This part, piled 48 mm high, forms the outer stator of a reluctance motor. A 4 mm pile of it also serves as the position sensor's stator. Radii and angles count from the motor axis.

- Rotor inside: 70 mm diameter, 100 teeth, air gap 0.15 mm.
- Twelve poles, 30° apart from 0°, each with seven teeth at the rotor's 3.6° pitch, parted by 1.4 mm grooves.
- Each motor pole carries 70 needle-wound turns of 0.5 mm wire, 0.55 mm over the enamel.
- The tall pile is gripped by an aluminium bore of 101.86 mm (+0/−0.022) with 0.10 to 0.144 mm of interference. The short one must turn in a 102 mm bore.
- An M4 set screw at 60°, its flat tip at radius 49.5 mm, stops the tall pile turning.
- Three M2.5 screws pass through the short pile at radius 48 mm, at 90°, 210° and 330°.
- Flux pulses at up to 450 Hz in the motor. The sensor is fed with 6 kHz, at 5 V and 20 mA.
- 41,600 a year.

Flux at 450 Hz calls for thin silicon steel, here 0.5 mm M400-50A, and 41,600 sheets a year pay for a stamping die. The sensor's 6 kHz brings in only 0.1 VA, so the same sheet serves there without warming. The 101.96 mm rim gives the grip asked for in the small bore and still turns in the large one. The bore is 70.3 mm. Rim and teeth are ground after bonding, because a stamped edge can't hold a 0.15 mm gap. The model shows the ground sizes; the die must leave 0.1 mm a side for grinding, so it cuts the rim to 102.16 mm and the bore to 70.1 mm.

Seven tooth lands of 0.81 mm add up to 5.7 mm, so a 9 mm pole neck carries their flux at a lower density. Half of it turns each way into the yoke, which is 6.5 mm deep. Each slot offers about 94 mm²; two coil sides, 140 wires, need 42 mm² and leave room for insulation and a winding needle. The 4.2 mm slot mouth leaves the end teeth their full width.

Notches 4.1 mm wide take the set screw. They and the 2.9 mm screw holes repeat every 120°, so a sheet fits in three positions.

The model, in build123d:

```python
"""Outer lamination. The sheet of the outer stator and of the resolver."""

import math
from build123d import *

SLIP = 0.02  # play of the short pile in its bore, on each side
CLEAR = {2.5: 2.9, 3: 3.4, 4: 4.5, 6: 6.6}
SHEET = 0.5
TEETH = 100
POLES = 12
POLE_TEETH = 7
TOOTH_ANGLE, POLE_ANGLE = 360 / TEETH, 360 / POLES
STATOR_D = 102
ROTOR_D = 70
AIR_GAP = 0.15
OUTER_BORE = ROTOR_D + 2 * AIR_GAP
LAMINATION_D = STATOR_D - 2 * SLIP  # the resolver turns in the rear of the bore, which narrows to the stator's seat
OUTER_GROOVE_D = 1.4
SLOT_CORNER = 0.8
OUTER_SLOT = dict(neck=9, shoe=37, yoke=44.5, mouth=4.2)  # width of a pole, the slot's two ends from the axis, its opening
NOTCH_W, NOTCH_R, NOTCH_COUNT, NOTCH_AT = 4.1, 49.5, 3, 60  # a set screw in one of these clocks the outer stator and keys it
PUNCH_CORNER = 0.3
LOCK_D = 2.5
LOCK_R = 48
LOCK_COUNT = 3
LOCK_AT = 90


def polar(radius, angle):
    return radius * math.cos(math.radians(angle)), radius * math.sin(math.radians(angle))


def bolt_circle(radius, count, start=0):
    return [polar(radius, start + 360 * k / count) for k in range(count)]


LOCK_SCREWS = bolt_circle(LOCK_R, LOCK_COUNT, LOCK_AT)


def slot_half_width(slot, x, inset=0):
    """Half the width, at x, of the slot that lies along +x between two parallel-sided poles."""
    lean = math.radians(POLE_ANGLE / 2)
    return x * math.tan(lean) - (slot["neck"] / 2 + inset) / math.cos(lean)


def slot_corners(slot, inset=0):
    near, far = min(slot["shoe"], slot["yoke"]) + inset, max(slot["shoe"], slot["yoke"]) - inset
    return [(x, side * slot_half_width(slot, x, inset)) for x, side in ((near, -1), (far, -1), (far, 1), (near, 1))]


def slot_outline(slot, inset=0):
    with BuildSketch() as outline:
        Polygon(*slot_corners(slot, inset), align=None)
        fillet(outline.vertices(), SLOT_CORNER - inset)
    return outline.sketch


def pole_grooves(d):
    """Centres of the gaps between the teeth of all poles."""
    return [polar(d / 2, pole * POLE_ANGLE + (k + 1 - POLE_TEETH / 2) * TOOTH_ANGLE) for pole in range(POLES) for k in range(POLE_TEETH - 1)]


def cut_slots(slot, gap_d):
    with PolarLocations(0, POLES, POLE_ANGLE / 2):
        add(slot_outline(slot), mode=Mode.SUBTRACT)
    with PolarLocations((slot["shoe"] + gap_d / 2) / 2, POLES, POLE_ANGLE / 2):
        Rectangle(abs(slot["shoe"] - gap_d / 2) + 1, slot["mouth"], mode=Mode.SUBTRACT)


def cut_poles(slot, gap_d, groove_d):
    cut_slots(slot, gap_d)
    with Locations(*pole_grooves(gap_d)):
        Circle(groove_d / 2, mode=Mode.SUBTRACT)


with BuildPart() as sheet:
    with BuildSketch():
        Circle(LAMINATION_D / 2)
        Circle(OUTER_BORE / 2, mode=Mode.SUBTRACT)
        cut_poles(OUTER_SLOT, OUTER_BORE, OUTER_GROOVE_D)
        with Locations(*LOCK_SCREWS):
            Circle(CLEAR[LOCK_D] / 2, mode=Mode.SUBTRACT)
        with PolarLocations(NOTCH_R + NOTCH_W / 2, NOTCH_COUNT, NOTCH_AT):
            RectangleRounded(NOTCH_W, NOTCH_W, PUNCH_CORNER, mode=Mode.SUBTRACT)
    extrude(amount=SHEET)

result = sheet.part
```
